This piece closes the top of a pump motor and carries its shaft out through a plastic lid into pool water. Heights are from the motor tube's upper end.

- Tube: 63.5 mm outside, 56.5 inside. Two M4 tie screws come up at 25 mm radius.
- Lid: a stop at 4.15 mm; a 31 mm bore from 8 to 16.5. A rib 20 mm long, 30 mm from the axis and a quarter turn from each tie screw, ends at 1.5 and takes the torque.
- A fork holds the piece from outside: slot 27.2 mm, top face at 19.5.
- Inside, from the top: a collar's spigot 22 mm across and 3 long, pressed in, two seals 8 x 22 x 7, a wave washer 1.2 high, a bearing 10 x 22 x 6 starting at -2.5, and a 22 mm bore circlip.
- Two O-rings 28 x 2 seal the lid's bore.

Torque peaks at 0.6 N m. Thrust and a parcel knock pull down with 160 N. The motor's heat should reach the water. Volume: 50,000 a year.

One piece serves as end shield, bearing housing and seal housing, so bearing and seals share an axis. Brass carries heat to the water and cuts fast. The flange is twice as wide as the neck, and turning it from bar would waste about three quarters of the metal. At 50,000 a year I forge it hot, then turn it from both sides and mill the flat and tap the tie holes.

The spigot enters the tube by 2.5 mm with 0.12 mm of play. A shoulder at 4.0 mm meets the lid's stop with 0.15 mm to spare. The neck is 30.8 mm, and its O-ring grooves of 28 mm leave 1.5 mm for a 2 mm cord, a squeeze of 25%. The fork's groove is 27 mm across, under a rim 2.2 mm thick. It leaves 2.5 mm of wall over the bore, where 160 N gives less than 1 MPa.

A web between seals and bearing backs the washer. The flat, 29.8 mm from the axis, meets the rib with about 60 N at peak torque.

CAD program (CadQuery, mm):

```python
"""Pump nose."""

import cadquery as cq

NECK_D = 30.8
FORK_H = 5.5
NECK_RIM, NECK_TIP_D, NECK_TIP = 2.2, 27.5, 2
NECK_TOP = FORK_H + NECK_RIM + NECK_TIP
FORK_GROOVE_D, FORK_GROOVE_W = 27, 3
RING_D = 28
RING_GROOVE_W = 2.65
RING_LEVELS = (-4, 0)
NOSE_BORE, NOSE_WEB_D, NOSE_WEB_T = 22, 17.5, 1.5
LIP_W = 7
PUMP_RAIL_Z = 124
COLLAR_SPIGOT = 3
BODY_D = 63.5
BODY_BORE = 56.5
BODY_Z1 = 110
BODY_PLAY = 0.12
SHIELD_Z0, SHIELD_Z1, SHIELD_FLAT = 107.5, 113.5, 29.8
SHOULDER_D, SHOULDER_Z, NOSE_HUB_D, NOSE_HUB_Z = 38, 114, 30, 103
TIE_R = 25
B6900 = (10, 22, 6, 13.8)
WAVE_H = 1.2
PUMP_SEAL_Z = PUMP_RAIL_Z + NECK_TOP - COLLAR_SPIGOT - 0.5 - 2 * LIP_W
PUMP_BEARING_Z = PUMP_SEAL_Z - NOSE_WEB_T - WAVE_H - B6900[2]
CIRCLIP_D = 23
CIRCLIP_GROOVE_W = 1.1
CIRCLIP_Z = PUMP_BEARING_Z - 0.3 - CIRCLIP_GROOVE_W


def turned(points):
    """The outline (r, z) revolved about z."""
    return cq.Workplane("XZ").polyline(points).close().revolve(360, (0, 0), (0, 1))


def neck_outline(rail):
    """The outside (r, z) of a nose, from its lower O-ring up to its rim."""
    r, ring, groove = NECK_D / 2, RING_D / 2, FORK_GROOVE_D / 2
    points = []
    for z in RING_LEVELS:
        points += [(r, z - RING_GROOVE_W / 2), (ring, z - RING_GROOVE_W / 2), (ring, z + RING_GROOVE_W / 2), (r, z + RING_GROOVE_W / 2)]
    points += [(r, FORK_H - FORK_GROOVE_W), (groove, FORK_H - FORK_GROOVE_W), (groove, FORK_H), (r, FORK_H), (r, FORK_H + NECK_RIM - 0.6), (r - 0.6, FORK_H + NECK_RIM)]
    return [(r, z + rail) for r, z in points]


def nose_bore(top, seals, bottom, bearing):
    """The inside (r, z) of a nose, from its tip down: the seals' seat, a web, and the bearing's seat of this diameter."""
    r, web, seat = NOSE_BORE / 2, NOSE_WEB_D / 2, bearing / 2
    return [(r + 0.3, top), (r, top - 0.9), (r, seals), (web, seals), (web, seals - NOSE_WEB_T), (seat, seals - NOSE_WEB_T), (seat, bottom + 0.4), (seat + 0.4, bottom)]


def shield_outline():
    """The outside (r, z) of the pump's nose under the lid, from its hub to the foot of its neck."""
    r, spigot = BODY_D / 2, (BODY_BORE - BODY_PLAY) / 2
    return [(NOSE_HUB_D / 2 - 0.5, NOSE_HUB_Z), (NOSE_HUB_D / 2, SHIELD_Z0), (spigot - 0.4, SHIELD_Z0), (spigot, SHIELD_Z0 + 0.4), (spigot, BODY_Z1), (r, BODY_Z1),
            (r, SHIELD_Z1 - 0.5), (r - 0.5, SHIELD_Z1), (SHOULDER_D / 2, SHIELD_Z1), (SHOULDER_D / 2, SHOULDER_Z), (NECK_D / 2, SHOULDER_Z)]


def make_pump_nose():
    """It is also the motor's front end shield; z = 0 lies on the body's end."""
    top = PUMP_RAIL_Z + NECK_TOP
    tip = [(NECK_TIP_D / 2, top - NECK_TIP), (NECK_TIP_D / 2, top - 0.4), (NECK_TIP_D / 2 - 0.4, top)]
    outline = shield_outline() + neck_outline(PUMP_RAIL_Z) + tip + nose_bore(top, PUMP_SEAL_Z, NOSE_HUB_Z, B6900[1])
    nose = turned([(r, z - BODY_Z1) for r, z in outline])
    circlip_groove = cq.Workplane("XY", origin=(0, 0, CIRCLIP_Z - BODY_Z1)).circle(CIRCLIP_D / 2).extrude(CIRCLIP_GROOVE_W)
    flat = (
        cq.Workplane("XY")
        .box(10, BODY_D, SHIELD_Z1 - BODY_Z1, centered=(False, True, False))
        .translate((-SHIELD_FLAT - 10, 0, 0))
    )
    ties = cq.Workplane("XY").pushPoints([(0, -TIE_R), (0, TIE_R)]).circle(2).extrude(10, both=True)  # M4
    return nose.cut(circlip_groove).cut(flat).cut(ties)


result = make_pump_nose()
```
